- Holds a small gear motor behind a paint head, in line with the roller shaft that it drives.
- Datum: the shaft's axis where it leaves the head's flat rear wall; z out of the wall, x away from the strap.
- Wall: two M3 threads, 8 deep, at x 16 and 26, y 0. Round the shaft a bearing's flange, 18 across, stands out to z 1, and a circlip within that width to z 2.
- Roller shaft: 8 mm across, ends at z 6.5, with a socket 7 deep for the motor's shaft. Its set screw at z 4 needs a key from the side.
- Motor: face 12 x 10 with the 12 along y, boss 4 x 0.8, two M1.6 threads 2.6 deep at y ±4.5, shaft reaching 10 from the face.
- A wire loop passes at x -9.5.
- Torque 0.045 N m, 0.17 at stall. Motor mass 11 g.
- Paint splashes. 40 a year.

The wire loop leaves no room for a screw on the strap's side, so the mount stands on one foot, from x 11 to 31, and carries the motor on a web beside it. Towards the loop it ends at x -5, flush with the motor.

The height adds up from the wall: 6.5 to the shaft's end, 0.9 free, 1.6 for the motor screws' heads and 2.5 of web, 11.5 in all. The motor's shaft then enters the socket by 5 mm. M1.6 x 4 screws go 1.5 into the gearbox, short of its 2.6 mm threads.

Under the web three sides are open, so a key reaches the set screw. A 4.2 mm hole centres the motor's boss. The foot's screws sit in counterbores 2.5 deep.

It is milled from a block of 6061, which keeps the step between foot and web true, and with it the 0.9 mm gap.

CAD program (OpenSCAD, mm):

```openscad
// Roller motor mount.

$fn = 96;

MOUNT_H = 11.5;
MOUNT_WEB = 2.5;
MOUNT_SCREWS = [16, 26];
MOUNT_SEAT = 9;
CLEAR_M1_6 = 1.8;
CLEAR_M3 = 3.4;
SIDES = [-1, 1];
eps = 0.01;

module block(x0, x1, y0, y1, z0, z1, radius = 0) {
    translate([x0, y0, z0])
        linear_extrude(z1 - z0)
            offset(r = radius)
                translate([radius, radius])
                    square([x1 - x0 - 2 * radius, y1 - y0 - 2 * radius]);
}

// Through holes down from z = 0, with a counterbore [diameter, depth].
module holes(points, d, depth, bore = undef) {
    for (p = points)
        translate(p) {
            translate([0, 0, -depth - eps])
                cylinder(d = d, h = depth + 2 * eps);
            if (!is_undef(bore))
                translate([0, 0, -bore[1]])
                    cylinder(d = bore[0], h = bore[1] + eps);
        }
}

module mount() {
    difference() {
        block(-5, MOUNT_SCREWS[1] + 5, -7, 7, 0, MOUNT_H, 1);
        block(-5 - eps, MOUNT_SCREWS[0] - 5, -7 - eps, 7 + eps, -eps, MOUNT_H - MOUNT_WEB);
        translate([0, 0, MOUNT_H]) {
            holes([[0, 0]], 4.2, MOUNT_WEB);  // for the motor's boss; the motor stands on edge, its 12 along y, to pass the wire loop
            holes([for (side = SIDES) [0, side * 4.5]], CLEAR_M1_6, MOUNT_WEB);
            holes([for (x = MOUNT_SCREWS) [x, 0]], CLEAR_M3, MOUNT_H, bore = [6, MOUNT_H - MOUNT_SEAT]);
        }
    }
}

mount();
```
